On each side of a delivery robot's cabin, a flat wall joins the posts and closes the space round two locker ends. Use y forward from midway between the axles and z up from the ground. The posts are 30 mm slotted profiles at y = -366 and 303, with M5 nuts at z = 500, 710 and 920. The deck's top is at z = 456 and the top plate's underside at z = 966. The locker ends pass through the wall. They measure 247 × 446 mm, with outside corners of 4 mm radius, and are centred at y = -200.5 and 136.5, z = 704. A door surround of aluminium tube and sheet will be welded to the outer face. Rain gets behind the doors, and the joints round the lockers and round the wall's own edge will be closed with sealant. One design should serve both sides: 80 a year.

Because the wall is flat and full of holes, it is one laser-cut blank. I use 3 mm 5052-H32, which welds well to the door surround, and powder coat it afterwards.

The blank is 693 × 509 mm. That leaves 0.5 mm to the deck and to the top plate, and reaches 12 mm past the middle of each post. Two windows of 248 × 447 mm give the locker ends 0.5 mm all round, a gap that a bead of sealant can bridge. Their corners have 4 mm radii.

Between the windows 89 mm of plate remains, with about 54 mm at each end and 24 mm below. Six 5.5 mm holes meet the nuts in the posts. Nothing on the blank belongs to one hand, so the same piece serves on the left with its other face outward.

The part in CadQuery (millimetres):

```python
"""Frame plate. Drawn flat: x is the robot's y, y its z. The same blank serves on both sides of the robot: behind the doors on the right, and behind a fixed panel on the left."""

import cadquery as cq

SEAM = 1
DECK_Z = 452
DECK_T = 4
TOP_Z = 966
FLOOR_Z = DECK_Z + DECK_T
TALL_Y = (-366, 303)
DOOR_W = 291
DOOR_H = 490
DOOR_Z = 459
DOOR_EDGES = (-55, 282)
DOOR_MID = DOOR_Z + DOOR_H / 2
FRAME_T = 3
FRAME_SCREW_Z = (500, 710, 920)
LOCKER_MARGIN = 22
LOCKER_W, LOCKER_H = DOOR_W - 2 * LOCKER_MARGIN, DOOR_H - 2 * LOCKER_MARGIN
LOCKER_Y = [edge - DOOR_W / 2 for edge in DOOR_EDGES]
CLEAR = {3: 3.4, 4: 4.5, 5: 5.5, 6: 6.6, 8: 9}  # ISO 273 medium

TALL_L = TOP_Z - FLOOR_Z
FRAME_SCREWS = [(y, z) for y in TALL_Y for z in FRAME_SCREW_Z]

windows = (
    cq.Workplane("XY")
    .pushPoints([(y, DOOR_MID) for y in LOCKER_Y])
    .rect(LOCKER_W + 1, LOCKER_H + 1)
    .extrude(FRAME_T)
    .edges("|Z")
    .fillet(4)
)

result = (
    cq.Workplane("XY")
    .moveTo((TALL_Y[0] + TALL_Y[1]) / 2, (FLOOR_Z + TOP_Z) / 2)
    .rect(TALL_Y[1] - TALL_Y[0] + 24, TALL_L - SEAM)
    .extrude(FRAME_T)
    .edges("|Z")
    .fillet(3)
    .cut(windows)
    .pushPoints(FRAME_SCREWS)
    .circle(CLEAR[5] / 2)
    .cutThruAll()
)
```
